Inside a cargo door, this piece swings behind a fixed keeper and pulls the door against its seal. Datum: the latch's axis at the height of the keeper's land; z points out through the door.
- The handle's shaft has a shoulder at z 4.5. From there a 6 mm square with rounded corners reaches 3.8 further in.
- A 2.9 tapping screw comes through the shaft; its tip ends at z −5.3.
- The keeper's land, at radii 15 to 21.5, takes the pull. The piece arrives over a ramp.
- A sprung barb at radii 22 to 27.5 snaps up behind the shut piece, 6 mm from its centre line.
- The seal pulls with about 30 N.
- Indoors side of the door, hand speed only. 50 a year.

The load is 30 N and the shape is a tongue on a hub with a square socket, so printed PA12 suits it and slides well on the keeper.

The tongue is 12 wide, which puts its flank 6 from the centre line, where the barb waits. It reaches 26.5 from the axis: over the whole land and 4.5 on to the barb. At 5 thick, 30 N at the land's outer edge, 15 beyond the hub, gives 450 / 50 mm³ = 9 MPa. The edges of its bearing face are chamfered by 0.5 to help it up the ramp.

The hub is 13 across and rises 4.5 to the shaft's shoulder. Its 5.9 square socket, 3.8 deep and filed to fit the shaft, takes the turning, so the screw only holds the two together. The hub goes on to z −6, which gives the screw 6 mm of thread in a 2.3 hole.

The barb allows the socket no play. On the shaft's square, whose corners are rounded by 1.2, a 6.4 socket would let the piece lag 6.8 degrees behind the handle. With the handle at its shut stop, the flank would then be 2.6 short at radius 22, where only about 0.1 is free, and the tongue would hold the barb down. So the socket is printed 0.1 under the shaft's square, and eased with a file until the shaft pushes in without play. A file can't tighten it, so a piece that is loose as printed isn't used.

CAD program (CadQuery, mm):

```python
"""Latch cam. z = 0 bears on the keeper; the tongue lies along x."""

import cadquery as cq

LARGE_PILOT = 2.3
LEAD_IN = 0.5
FILE_STOCK = 0.1  # left in the socket, which is filed until the shaft's square fits without play
EDGE_WALL = 1
PANEL_T = 3  # rigid foam board between two plastic skins
HINGE_T = 1
DOOR_T = 0.8
DOOR_FACE = HINGE_T + DOOR_T + PANEL_T
JAMB_T = 1
LATCH_SQUARE = 6
KEEPER_H = 4.5
CAM_SEAT, CAM_FACE = DOOR_FACE + 2, DOOR_FACE + EDGE_WALL + JAMB_T + KEEPER_H  # the cam's hub and tongue, from the door's face
CAM_T, CAM_W, CAM_REACH, CAM_HUB, CAM_SOCKET = 5, 12, 26.5, 12, 3.8

high = CAM_FACE - CAM_SEAT
tongue = (
    cq.Workplane("XY")
    .center(CAM_REACH / 2, 0)
    .rect(CAM_REACH, CAM_W)
    .extrude(-CAM_T)
    .edges("|Z")
    .fillet(2)
    .faces(">Z")
    .edges()
    .chamfer(LEAD_IN)
)
hub = (
    cq.Workplane("XY")
    .workplane(offset=high)
    .circle(CAM_HUB / 2 + LEAD_IN)
    .extrude(-(high + CAM_T + 1))
)
socket = (
    cq.Workplane("XY")
    .workplane(offset=high)
    .rect(LATCH_SQUARE - FILE_STOCK, LATCH_SQUARE - FILE_STOCK)
    .extrude(-CAM_SOCKET)
    .edges("|Z")
    .fillet(1)
)
cam = (
    tongue.union(hub)
    .cut(socket)
    .faces("<Z")
    .workplane(origin=(0, 0, 0))
    .hole(LARGE_PILOT)
)

result = cam
```
